Motor coils wound by machine need a solid post that joins each wire end to a circuit board. The post is pressed into a 0.99 mm hole, 3.5 mm deep, in a plastic block. Above the block come 1.2 mm of free height, where the 0.6 mm wire is wrapped round it, then the board, 1.6 mm thick with a 1.2 mm hole, and then 1.4 mm of room under a plastic lid. Wire and board are both soldered to it. It carries 2.2 A, and 8.5 A for 2 s. With 24 in a motor, 4.8 million are used a year.

Nearly five million a year call for a part cut from wire with no waste: brass C260, pointed at both ends in one blow, and tinned so that wire and board solder readily.

The diameter is 1 mm. That gives 0.01 mm of grip in the block and 0.1 mm of room all round in the board, enough for 24 pins to enter together. The section of 0.79 mm² carries the short peak at 11 A/mm².

Its length adds up from the block: 3.5 mm pressed in, 1.2 mm for the wire, 1.6 mm of board, and 1.2 mm above it for the solder joint, 7.5 mm in all. The tip stays 0.2 mm under the lid.

Both ends have the same 0.2 mm point. One leads into the plastic, the other into the board, and a feeder need not tell them apart.

The model, in build123d:

```python
"""Terminal pin."""

from build123d import *

PIN_D = 1
PIN_L = 7.5
PIN_POINT = 0.2


def section(points):
    """The half section through (radius, z) points, for a revolve about Z."""
    with BuildSketch(Plane.XZ) as half:
        with BuildLine():
            Polyline(points, close=True)
        make_face()
    return half.sketch


PIN_PROFILE = [(0, 0), (PIN_D / 2 - PIN_POINT, 0), (PIN_D / 2, PIN_POINT), (PIN_D / 2, PIN_L - PIN_POINT), (PIN_D / 2 - PIN_POINT, PIN_L), (0, PIN_L)]

with BuildPart() as pin:
    revolve(section(PIN_PROFILE), Axis.Z)

result = pin.part
```
